This pin carries a roller that guides a heavy curved beam sideways, with up to 2.4 kN across the pin. The roller has a 10 mm bore, is 15 mm wide and sits with a 1 mm shim in a 17 mm window in a 20 mm aluminium plate; measured from the window's middle, a 12 mm hole runs in line to the plate's open edge at 53 mm, and an 8 mm hole runs 25 mm deep the other way. After assembly a fitter must be able to shift the roller at least 0.5 mm either way against its track, working from the plate's edge, and fix it with an M4 set screw that meets the pin 30 mm along the larger hole; 1,200 pins are needed a year.

Adjustment from the edge, inside two fixed holes, calls for an eccentric. The pin is turned from C45 in two chuckings; the roller's seat is milled 0.7 mm off centre, and the pin is blackened.

Its ends are 7.96 and 11.96 mm thick and turn in the plate's holes. The 9.98 mm seat between them lies wholly outside the thin end's outline, so the roller slips over that end during assembly. Half a turn moves the roller through 1.4 mm.

With 2.4 kN in the middle of the 17 mm window, the moment is 2,400 x 17 / 4 = 10.2 N m, and the stress in the seat about 105 MPa, well within C45.

The pin is 73 mm long and ends 3 mm below the plate's edge. A 2 mm slot there takes a screwdriver, and the plain 12 mm length gives the set screw its grip.

The model, in CadQuery:

```python
"""Side roller pin."""

import cadquery as cq

FIT = 0.04  # comes off every spigot
LEAD_IN = 1
SIDE_ROLLER_WIDTH = 15
SIDE_SHIM_T = 1
SIDE_PIN_TIP, SIDE_PIN_SEAT_D, SIDE_PIN_HEAD, SIDE_PIN_Z, SIDE_PIN_THROW = 8, 10 - FIT / 2, 12, (-23, 50), 0.7  # turning the pin sets its roller against the track
SIDE_PIN_SEAT = (-SIDE_ROLLER_WIDTH / 2 - SIDE_SHIM_T, SIDE_ROLLER_WIDTH / 2)
SIDE_PIN_SLOT = 2

low, high = SIDE_PIN_SEAT
bottom, top = SIDE_PIN_Z

tip = (
    cq.Workplane("XY", origin=(0, 0, bottom))
    .circle((SIDE_PIN_TIP - FIT) / 2)
    .extrude(low - bottom)
    .faces("<Z")
    .chamfer(LEAD_IN)
)
seat = (
    cq.Workplane("XY", origin=(0, SIDE_PIN_THROW, low))
    .circle(SIDE_PIN_SEAT_D / 2)
    .extrude(high - low)
)
head = (
    cq.Workplane("XY", origin=(0, 0, high))
    .circle((SIDE_PIN_HEAD - FIT) / 2)
    .extrude(top - high)
    .faces(">Z")
    .chamfer(LEAD_IN)
)
slot = (
    cq.Workplane("XY", origin=(0, 0, top))
    .rect(SIDE_PIN_SLOT, 2 * SIDE_PIN_HEAD)
    .extrude(-SIDE_PIN_SLOT)
)

result = tip.union(seat).union(head).cut(slot)
```
